Every reactor leaves the works with a printed code that ties it to its test record. This part carries that code.

- It goes on the flat top of the upper yoke: varnished steel sheets, 175 mm wide and 65 mm deep.
- Larger labels take the left and middle. Free space begins 46 mm right of the yoke's centre and runs to its right end, over the full depth.
- The printed field needs 25 x 10 mm.
- The yoke gets hot, up to about 100 °C, and is wiped clean during service.
- The code must stay readable for the unit's life.

Paper would brown and tear at 100 °C and under wiping, so the label is polyester film, 0.2 mm thick.

It measures 29 x 13 mm. That puts a margin of 2 mm at each end of the 25 x 10 mm field and 1.5 mm above and below it, so a slightly shifted print stays on the film. The free space is 41.5 mm wide, which leaves 12.5 mm for placing it by hand.

The corners have a 1.5 mm radius. A sharp corner is where a wiping cloth first lifts a label, and a steel-rule die cuts round corners at no extra cost.

The model, in OpenSCAD:

```openscad
// Code label.

$fn = 96;

film = 0.2;
label_r = 1.5;
size = [29, 13];

linear_extrude(film)
    offset(r = label_r)
        square([size[0] - 2 * label_r, size[1] - 2 * label_r], center = true);
```
